Below the bottle entry of a packing machine, the front of the frame is open and must be closed against hands and dirt.

Measured from the left corner of the frame and from the floor:
- A base beam (120 to 200 high) and a sill (815 to 895 high) cross the opening. Their front faces lie in one plane, and their walls are 4 mm thick.
- A corner cover ends at 92. The next panel begins at 926.
- The panel may not rise above 895, where bottles come in.
- No working load; it must stay in place when someone leans a knee on it.
- Service staff remove it from the front.

Forty are needed each year, for a dry hall.

Both beams offer flat faces in one plane, so a flat sheet is enough: 831 x 775 mm of 1.5 mm DC01, laser-cut and powder-coated grey. It has no folds, which keeps it to one cut and one coat.

It runs from 93 to 924, so the joints are 1 mm to the corner cover and 2 mm to the next panel. The height from 120 to 895 covers both beams completely. The corners have a 2 mm radius.

Six 4.5 mm holes for M4 screws lie in two rows, 20 mm in from the lower and upper edges. Each row has holes at 160, 510 and 860, so no screw is more than 350 from the next. The M4 threads fit in the 4 mm walls.

The rows are 140 and 875 above the floor, so that three screws meet the base beam and three the sill. A plain sheet without these holes could not be screwed on at all.

The price of a flat sheet is that 615 mm between the beams is unsupported, and will give a little under a knee.

CAD program (CadQuery, mm):

```python
"""Front left panel."""

import cadquery as cq

BASE_Z = 120
SILL_TOP = 895
SKIN = 1.5
SEAM = 1
CORNER_FACE = 92
PANEL_X0 = CORNER_FACE + SEAM
FRONT_SEAM = 925
PANEL_EDGE = 20  # from the lower and upper edges to the screws
FRONT_LEFT_SCREWS = (160, 510, 860)
SCREW_HOLE = 4.5  # clears M4


def span(pair):
    return pair[1] - pair[0]


def mean(pair):
    return (pair[0] + pair[1]) / 2


def make_front_left_panel():
    u, v = (PANEL_X0, FRONT_SEAM - SEAM), (BASE_Z, SILL_TOP)
    screws = [(x, z) for z in (BASE_Z + PANEL_EDGE, SILL_TOP - PANEL_EDGE) for x in FRONT_LEFT_SCREWS]
    return (
        cq.Workplane("XZ")
        .center(mean(u), mean(v))
        .rect(span(u), span(v))
        .extrude(SKIN)
        .edges("|Y")
        .fillet(2)
        .cut(cq.Workplane("XZ").pushPoints(screws).circle(SCREW_HOLE / 2).extrude(SKIN))
    )


result = make_front_left_panel()
```
